A driverless pallet truck has a swivel castor at each front corner, and this piece joins it to the welded frame; left and right are mirror images. Measure x from the front face of the truck's skirt and y from its centre line. The frame offers a bulkhead at x 328, a side wall at y 415, and a 45° corner wall through (99, 415) and (10, 326). The castor's top plate takes four M10 screws, 80 x 105 mm apart, centred on (175, 293); it trails 38 mm and pushes up with 4 kN. A guide post of the drive stands on top at (170, 190), with a 20 mm spigot, 9 mm long, that pushes sideways with 3 kN; a screw and washer hold it from below. The steered drive sweeps a radius of 140 mm about (170, 0). A front hatch is held by an M8 screw at (34, 190), and up to two leads, with plugs of up to 18 mm, pass near (295, 385). We need 240 a year.

The shelf is a flat 10 mm plate, laser cut to fill the corner between bulkhead, side wall and corner wall, where it is welded. Its inner edge at y 160 stays 20 mm clear of the turning drive.

The worst case is the castor trailing inward, 160 mm from the side wall. Taken on that 229 mm weld alone, 4,000 x 160 / (229 x 10² / 6) gives 168 MPa. S355 has twice that; S235 would leave 1.4.

The plate is 1 mm thicker than the spigot is long, so the washer pulls on the shelf and not on the post's end. The spigot's hole is reamed and the screw holes tapped after welding, since heat would move them. A 36 mm hole passes both leads. Every hole goes straight through, so one piece turned over serves both sides.

CAD program (CadQuery, mm):

```python
"""Castor shelf."""

import math
import cadquery as cq

HALF = 425  # half the body's width
SIDE_T = 10
INSIDE = HALF - SIDE_T
CORNER = 95  # the facets at the front corners
HATCH_SCREW = (34, 190)
MID_X = 328
SHELF_T = 10
SHELF_IN = 160
SHELF_WAY = (295, 385)  # for the leads from the bumper
STEER_X = 170
GUIDE_Y = 190
SPIGOT_D = 20
CASTOR_AT = (175, 293)
CASTOR_BOLTS = [(x, y) for x in (-40, 40) for y in (-52.5, 52.5)]  # top plate 140 x 110 to EN 12532


def moved(points, by):
    return [(p[0] + by[0], p[1] + by[1]) for p in points]


shift = SIDE_T * math.tan(math.radians(22.5))
result = (
    cq.Workplane("XY")
    .polyline([
        (SIDE_T, SHELF_IN),
        (MID_X, SHELF_IN),
        (MID_X, INSIDE),
        (CORNER + shift, INSIDE),
        (SIDE_T, HALF - CORNER - shift),
    ])
    .close()
    .extrude(SHELF_T)
    .faces(">(-1, 1, 0)")
    .edges("|Z")
    .fillet(16)
    .faces(">Z")
    .workplane(origin=(0, 0, 0))
    .pushPoints(moved(CASTOR_BOLTS, CASTOR_AT))
    .hole(10)
    .pushPoints([(STEER_X, GUIDE_Y)])
    .hole(SPIGOT_D)
    .pushPoints([SHELF_WAY])
    .hole(36)
    .pushPoints([HATCH_SCREW])
    .hole(8)
)
```
